This part closes the rear of a 60 mm square servo motor and carries its encoder socket; 50,000 are needed a year. From the joint face, the housing's spigot enters 2.5 mm at 51 mm diameter, with a 1 mm O-ring round its root, and four M3 threads lie on a 62 mm circle, 31° off the centre lines. A 44 mm circuit board with its parts reaches 17.6 mm behind the joint, and a wire loop 19.5 mm. The socket's base, of PBT-GF30, sits 31.5 mm above the axis, centred 9.5 mm right (seen from behind) and 9.6 mm behind the joint; its rim is 14.45 mm across by 15.05 mm along, with a root band of 14.84 by 15.44 mm meant to melt. In each corner a key passes 24.7 mm from both centre lines. It must resist water jets at about 95 °C, within 30 mm of length.

The cover carries only the socket and the seal, so I mould it in PBT-GF30, which takes the heat and welds to the socket's base, as that is of the same plastic. It is 22.4 mm long with a 2 mm end wall, which leaves 0.9 mm behind the wire loop.

The bore is 51.45 mm, a loose fit on the spigot that allows for moulding scatter. Sealing is left to the joint face, where a groove 0.8 mm deep squeezes the 1 mm cord by 20 %. Four lugs, 2.5 mm thick with 3.3 mm holes, take the screws, and notches above them give the heads room.

A flat-topped tower, 22 mm wide, brings the socket's seat to 31.5 mm. Its window is 14.6 by 15.2 mm: the rim drops in with 0.15 mm to spare overall, and the root band melts into it in an ultrasonic weld. A band of 14.84 by 15.44 mm overlaps by only 0.12 mm a side, which is too little to count on for a watertight joint: a shear joint of this size usually has 0.2 to 0.3 mm a side. A window that made up for it would be 14.44 mm wide and stop the 14.45 mm rim, so I keep the window and ask the designer of the socket's base for a band of 15.0 by 15.6 mm, which gives 0.2 mm. The band must grow before the moulds are made; until then the weld isn't sure to keep water jets out. The window lies across the mould's opening direction, so it needs one slide. The outside has 0.5° of draft, except the tower's flat top, which has none and is formed by the slide.

CAD program (CadQuery, mm):

```python
"""Encoder cover. From the joint with the brake housing at z = 0."""

import math
import cadquery as cq

SQUARE = 60
HOUSING_Z = 46
COVER_Z = 91
END_Z = 113.4
RECESS = 19.6  # the corners are recessed from here, for the key of the mounting screws
REAR_RECESS_R = 3.8
EDGE_R = 1.2
TIE_PCD, COVER_PCD, LUG_ANGLE = 63.5, 62, 31  # the motor's tie screws, whose heads lie in the housing 10 mm ahead of the joint, and the cover's own screws; both off the centre lines
NOTCH_R = 4
DRAFT = 0.5
CORE_DRAFT = 1
STOCK = 0.4
CORD_ROOM = 1.3
CORD_DEPTH = 0.8
HOUSING_L = COVER_Z - HOUSING_Z
COVER_SPIGOT_D = 51
COVER_L, COVER_WALL, THIN_LUG, THICK_LUG, COVER_HOLE = END_Z - COVER_Z, 2, 2.5, 5.5, 3.3
TOWER_Y, TOWER_W, TOWER_H, TOWER_L, TOWER_WINDOW = 31.5, 22, 4, 19, (14.6, 15.2)
ENCODER_AT = (9.5, 100.6)


def polar(radius, angle):
    return radius * math.cos(math.radians(angle)), radius * math.sin(math.radians(angle))


def lean(depth, angle=DRAFT):
    return depth * math.tan(math.radians(angle))


COVER_SCREWS = [polar(COVER_PCD / 2, 90 * k + LUG_ANGLE) for k in range(4)]


def rounded(width, height, radius):
    return cq.Sketch().rect(width, height).vertices().fillet(radius).reset()


def corner_arcs(recess_r, first, second):
    """The arcs of the corner at +x +y, counterclockwise: centre, radius (negative if hollow), and the outward normal's angle at start and end."""
    side = SQUARE / 2 - EDGE_R
    recess = RECESS + recess_r
    x, y = polar(TIE_PCD / 2, LUG_ANGLE)
    # the rounded edge between a notch and the recess
    edge_x = x - NOTCH_R - EDGE_R
    rise = math.sqrt((recess_r + EDGE_R) ** 2 - (recess - edge_x) ** 2)
    edge_y = recess - rise
    meet = math.degrees(math.atan2(rise, recess - edge_x))

    if first:
        before = [(side, y - NOTCH_R - EDGE_R, EDGE_R, 0, 90), (x, y, -NOTCH_R, 90, 0), (edge_x, edge_y, EDGE_R, 0, meet)]
    else:
        before = [(side, RECESS - EDGE_R, EDGE_R, 0, 90)]
    if second:
        after = [(edge_y, edge_x, EDGE_R, 90 - meet, 90), (y, x, -NOTCH_R, 90, 0), (y - NOTCH_R - EDGE_R, side, EDGE_R, 0, 90)]
    else:
        after = [(RECESS - EDGE_R, side, EDGE_R, 0, 90)]
    return before + [(recess, recess, -recess_r, before[-1][4], after[0][3])] + after


def body_section(z, recess_r, inset=0, notches=()):
    """The edges of the square with its recessed corners, drawn in by inset, less the notches at the given angles."""
    notched = [angle % 360 for angle in notches]
    arcs = []
    for k in range(4):
        first = (90 * k + LUG_ANGLE) % 360 in notched
        second = (90 * (k + 1) - LUG_ANGLE) % 360 in notched
        for x, y, radius, start, end in corner_arcs(recess_r, first, second):
            points = []
            for angle in (start, (start + end) / 2, end):
                dx, dy = polar(radius - inset, angle)
                px, py = x + dx, y + dy
                qx, qy = polar(math.hypot(px, py), math.degrees(math.atan2(py, px)) + 90 * k)
                points.append(cq.Vector(qx, qy, z))
            arcs.append(points)

    edges = []
    at = arcs[-1][2]
    for start, middle, end in arcs:
        if (start - at).Length > 1e-6:
            edges.append(cq.Edge.makeLine(at, start))
        edges.append(cq.Edge.makeThreePointArc(start, middle, end))
        at = end
    return edges


def between(lower, upper):
    """The solid between two sections, ruled edge by edge."""
    faces = [cq.Face.makeFromWires(cq.Wire.assembleEdges(section)) for section in (lower, upper)]
    faces += [cq.Face.makeRuledSurface(a, b) for a, b in zip(lower, upper)]
    return cq.Workplane(obj=cq.Solid.makeSolid(cq.Shell.makeShell(faces)))


TIE_NOTCHES = [90 * k - LUG_ANGLE for k in range(4)]
COVER_NOTCHES = [90 * k + LUG_ANGLE for k in range(4)]
HOUSING_INSET = lean(HOUSING_L + STOCK)
COVER_SPIGOT_R = COVER_SPIGOT_D / 2
COVER_BORE = COVER_SPIGOT_D + 0.45  # room for the moulding's scatter; the O-ring seals on the joint face
TOWER_AT = (ENCODER_AT[0], ENCODER_AT[1] - COVER_Z)


def tower_window():
    plane = cq.Plane(origin=(TOWER_AT[0], TOWER_Y, TOWER_AT[1]), xDir=(1, 0, 0), normal=(0, -1, 0))
    return cq.Workplane(plane).placeSketch(rounded(*TOWER_WINDOW, 2)).extrude(SQUARE / 4, taper=CORE_DRAFT)


free_notches = [angle for angle in TIE_NOTCHES if angle != 90 - LUG_ANGLE]  # the socket's tower fills one
cover = cq.Workplane("XY")
for z0, z1, notches in ((0, THIN_LUG, []), (THIN_LUG, THICK_LUG, COVER_NOTCHES), (THICK_LUG, COVER_L, COVER_NOTCHES + free_notches)):
    lower, upper = [body_section(z, REAR_RECESS_R, HOUSING_INSET + lean(z), notches) for z in (z0, z1)]
    cover = cover.union(between(lower, upper), clean=False)

# the socket's tower
tower = (
    cq.Workplane("XY", origin=(ENCODER_AT[0], TOWER_Y, 0))
    .placeSketch(rounded(TOWER_W, 2 * TOWER_H, 1.5))
    .extrude(TOWER_L, taper=DRAFT)
)
cover = cover.union(tower, clean=False)
cover = cover.cut(
    cq.Workplane("XY", origin=(0, TOWER_Y, 0)).box(SQUARE, SQUARE, SQUARE, centered=(True, False, True)),
    clean=False,
)

floor = COVER_L - COVER_WALL
cavity = (
    cq.Workplane("XZ")
    .polyline([(0, 0), (COVER_SPIGOT_R + CORD_ROOM, 0), (COVER_SPIGOT_R + CORD_ROOM, CORD_DEPTH), (COVER_BORE / 2, CORD_DEPTH),
               (COVER_BORE / 2 - lean(floor - 1 - CORD_DEPTH, CORE_DRAFT), floor - 1), (COVER_BORE / 2 - 1.4, floor), (0, floor)])
    .close()
    .revolve(360, (0, 0, 0), (0, 1, 0))
)
cover = cover.cut(cavity, clean=False)
cover = cover.cut(tower_window(), clean=False)
cover = cover.cut(
    cq.Workplane("XY").pushPoints(COVER_SCREWS).circle(COVER_HOLE / 2).extrude(THIN_LUG),
    clean=False,
)

result = cover
```
